In a robot's spring balancer, three nested coil springs push on one plate, and a rod pulls that plate toward the robot's arm. Please design the plate. Datum is the rod's end face, 44.9 mm across, with an M20 thread in its middle.

The springs have inside diameters of 187, 141 and 104 mm and wires of 22.5, 17.5 and 13 mm. Their ends must bear 15, 9 and 3 mm behind the datum, because the far seats are stepped to match. Together they push with up to 27.5 kN, about 14 of it from the largest. The chamber is 264 mm across. Its rear wall comes within 28 mm of the datum, and has a 68 mm opening for a screw head and its tool. It runs dry inside a closed housing. Volume: 200 a year.

The stepped spring ends give the shape almost by themselves. I turn a stepped disc from a slice of C45 bar and blacken it. Each step carries one spring, and the next step up centres it: 185, 139 and 102 mm across, 2 mm under the spring's bore.

The base is 232 mm across, as wide as the largest spring. Its rim is 9 mm thick. Bending is greatest round the screw's head, which holds the plate: 27.5 kN at a mean lever of 74 mm, round the head's 94 mm circumference, puts at most 225 MPa in 24 mm of steel.

A socket 45 mm wide and 6 mm deep takes the rod's end and centres it. An M20 screw from behind, through a 22 mm hole, clamps 24 mm of steel against the rod. The springs' 27.5 kN alone would put 112 MPa in that screw. It must be tightened to more than that load, so that the seat never lifts off the rod. The back stays flat and 4 mm clear of the rear wall, with the screw's head in the opening.

CAD program (build123d, mm):

```python
"""Spring seat. The datum, the rod's end face, is at z = 8, and the rod points to +Z."""

import math
from collections import namedtuple
from build123d import *

CLEAR = {3: 3.4, 5: 5.5, 6: 6.6, 8: 9, 10: 11, 12: 13.5, 16: 17.5, 20: 22}
ROD_D = 45
SEAT_T = 16
SPRINGS = {"outer": (232, 22.5, 7.5, 7), "middle": (176, 17.5, 10.25, 1), "inner": (130, 13, 14.25, -5)}  # outside diameter, wire, active coils, how far its end bears below z = 0; ends ground
WAYS = {"+X": (1, 0, 0), "-X": (-1, 0, 0), "+Y": (0, 1, 0), "-Y": (0, -1, 0), "+Z": (0, 0, 1), "-Z": (0, 0, -1)}
Flat = namedtuple("Flat", "name way at size above", defaults=(16,))  # a milled face, size along and across
Seat = namedtuple("Seat", "name way spots d depth lead above", defaults=(0, 0, 12))  # a round recess or spot face
Slots = namedtuple("Slots", "name way spots d depth travel")  # drawn out along x
Turned = namedtuple("Turned", "outside inside edge", defaults=((), 0.8))  # steps of (diameter, from, to) along z, and their chamfer


def facing(way, at=(0, 0, 0)):
    """The plane at a point whose normal is that way: an axis by its name, or a vector."""
    return Plane(at, (0, 1, 0) if "X" in way else (1, 0, 0), WAYS[way]) if way in WAYS else Plane(at, z_dir=way)


def cutter_outline(feature):
    """Half the section of the room that a seat or hole takes, as (radius, height)."""
    r, depth = feature.d / 2, feature.depth
    if isinstance(feature, Seat):
        mouth = [(r + feature.lead, feature.above), (r + feature.lead, 0), (r, -feature.lead)] if feature.lead else [(r, feature.above)]
        return [(0, feature.above), *mouth, (r, -depth), (0, -depth)]
    if feature.through:
        return [(0, 3), (r, 3), (r, -depth - 1), (0, -depth - 1)]
    cone = math.tan(math.radians(90 - feature.point / 2))
    if feature.kind != "tap":
        return [(0, 3), (r, 3), (r, -depth), (0, -depth - r * cone)]
    core, floor = r - feature.pitch / 2, depth + 3 * feature.pitch
    return [(0, 3), (r, 3), (r, -depth), (core, -depth), (core, -floor), (0, -floor - core * cone)]


def revolved(points, plane=Plane.XY):
    """A solid of revolution about the plane's normal; a point is (radius, height) or (radius, height, fillet)."""
    with BuildPart(mode=Mode.PRIVATE) as solid:
        revolve(Plane.XZ * rounded_outline(points), Axis.Z)
    return plane.location * solid.part


def rounded_outline(points, radius=0):
    """A polygon with its corners rounded, each by its own third number or by the radius."""
    with BuildSketch(mode=Mode.PRIVATE) as sketch:
        Polygon(*[p[:2] for p in points], align=None)
        for point in points:
            if size := point[2] if len(point) > 2 else radius:
                fillet(sketch.vertices().sort_by_distance((*point[:2], 0))[0], size)
    return sketch.face()


def oblong(length, width, corner, at=(0, 0)):
    return rounded_outline([(at[0] + i * length / 2, at[1] + j * width / 2) for i, j in ((-1, -1), (1, -1), (1, 1), (-1, 1))], corner)


def slab(face, start, end, draft=0, edge=0, plane=Plane.XY):
    """An outline drawn out from one height to another, with draft, and its far edge rounded."""
    with BuildPart(mode=Mode.PRIVATE) as solid:
        extrude(Face(face.outer_wire()), abs(end - start), taper=draft)
        rises = solid.part.center().Z > 0
        if edge:
            fillet(solid.faces().sort_by(Axis.Z)[-1 if rises else 0].edges(), edge)
        if rises != (end > start):
            mirror(about=Plane.XY, mode=Mode.REPLACE)
    return plane.location * Pos(0, 0, start) * solid.part


def machine(features):
    """Cuts faces, seats and holes in the part that is being built."""
    for feature in features:
        if isinstance(feature, Flat):
            add(slab(oblong(*feature.size, 10), 0, feature.above, plane=facing(feature.way, feature.at)), clean=False, mode=Mode.SUBTRACT)
        elif isinstance(feature, Slots):
            with BuildSketch(*[facing(feature.way, spot) for spot in feature.spots], mode=Mode.PRIVATE) as slots:
                SlotCenterToCenter(feature.travel, feature.d)
            extrude(slots.sketch, -feature.depth, mode=Mode.SUBTRACT)
        else:
            cutter = revolved(cutter_outline(feature))
            with Locations(*[facing(feature.way, spot) for spot in feature.spots]):
                add(cutter, clean=False, mode=Mode.SUBTRACT)


def stepped(steps, edge, inside=False):
    """The (radius, z) outline of turned steps, with each edge chamfered; a step may give its own upper and lower chamfer, or a cone as (radial, along)."""
    sense, points = -1 if inside else 1, []
    for k, (d, low, high, *own) in enumerate(steps):
        proud = [not 0 <= n < len(steps) or sense * (d - steps[n][0]) > 2 * edge for n in (k - 1, k + 1)]
        top, foot = (size if isinstance(size, tuple) else (size, size) for size in (*own, edge, edge)[:2])
        points += [(d / 2 - sense * foot[0], low), (d / 2, low + foot[1])] if proud[0] else [(d / 2, low)]
        points += [(d / 2, high - top[1]), (d / 2 - sense * top[0], high)] if proud[1] else [(d / 2, high)]
    return points


def section(turned):
    """The half section of a turned piece, to be revolved about z."""
    outer = stepped(turned.outside, turned.edge)
    inner = stepped(turned.inside, turned.edge, True) or [(0, outer[0][1]), (0, outer[-1][1])]
    return Plane.XZ * rounded_outline(outer + inner[::-1])


ROD_SOCKET = 8
SEAT_DIAMETERS = [SPRINGS["outer"][0], *(outer - 2 * wire - 2 for outer, wire, *_ in SPRINGS.values())]
SEAT_LEVELS = [-SEAT_T, *(-step for *_, step in SPRINGS.values()), 14]
SPRING_SEAT = Turned(list(zip(SEAT_DIAMETERS, SEAT_LEVELS, SEAT_LEVELS[1:])), [(CLEAR[20], -SEAT_T, ROD_SOCKET), (ROD_D, ROD_SOCKET, SEAT_LEVELS[-1])])
steps = SPRING_SEAT
cuts = ()

with BuildPart() as piece:
    revolve(section(steps), Axis.Z)
    machine(cuts)

result = piece.part
```
